We need a lid for a motor's terminal box, 400 a year. The box's rim is 196 mm square with 12 mm corner radii. It has four M5 threads, 14 deep, 87 either way from the centre.

Between rim and lid lies a sponge gasket, 1.5 thick, which washers around the screws hold at 1.0. The lid must press it evenly between screws 174 apart, as coolant jets hit the box (IP65). Operators reach past it, so nothing may stand proud of its face. Electricians take it off now and then.

The gasket needs a flat, stiff plate more than a strong one. The lid is 5 mm 5052-H32 sheet, which bends 4.6 times less than 3 mm under the same gasket pressure. It has the rim's own outline, 196 mm square with 12 mm corners, so no edge overhangs.

A laser cuts the flat blank without tooling, and nothing is folded. Four holes at ±87 mm are countersunk for M5 heads. The heads go 3.1 mm deep, which keeps them flush and leaves 1.9 mm of sheet beneath. Paint protects it from the coolant. But the lid covers 400 V terminals, and with paint in the countersinks and sponge beneath, nothing would surely earth it. So the four countersinks are masked before painting: the screw heads sit on bare metal and bond the lid to the earthed box. A smear of contact grease under the heads, renewed whenever the lid comes off, keeps coolant from corroding the bare metal.

The model, in FreeCAD:

```python
"""Box lid."""

import FreeCAD as App
import Part
from FreeCAD import Vector

CLEARANCE = {3: 3.4, 4: 4.5, 5: 5.5, 6: 6.6, 8: 9.0, 10: 11.0}
SUNK_HEAD = {4: 8.96, 5: 11.2}  # ISO 10642
BOX_W = 196
BOX_R = 12
LID_T = 5
LID_SCREW_SPAN = 174


def corners(span, centre=(0, 0)):
    return [(centre[0] + i * span[0] / 2, centre[1] + j * span[1] / 2) for i, j in ((-1, -1), (1, -1), (1, 1), (-1, 1))]


LID_HOLES = corners((LID_SCREW_SPAN, LID_SCREW_SPAN))


def drill(shape, points, z, diameter, depth):
    return shape.cut([Part.makeCylinder(diameter / 2, depth, Vector(x, y, z - depth)) for x, y in points])


def countersink(shape, points, z, size, depth):
    shape = drill(shape, points, z, CLEARANCE[size], depth)
    sink = (SUNK_HEAD[size] - size) / 2
    return shape.cut([Part.makeCone(size / 2, SUNK_HEAD[size] / 2, sink, Vector(x, y, z - sink)) for x, y in points])


part = Part.makeBox(BOX_W, BOX_W, LID_T, Vector(-BOX_W / 2, -BOX_W / 2, 0))
part = part.makeFillet(BOX_R, [e for e in part.Edges if abs(e.BoundBox.ZLength - LID_T) < 0.01])
# Masked before painting: the screw heads earth the lid
part = countersink(part, LID_HOLES, LID_T, 5, LID_T)

result = part
Part.show(result)
```
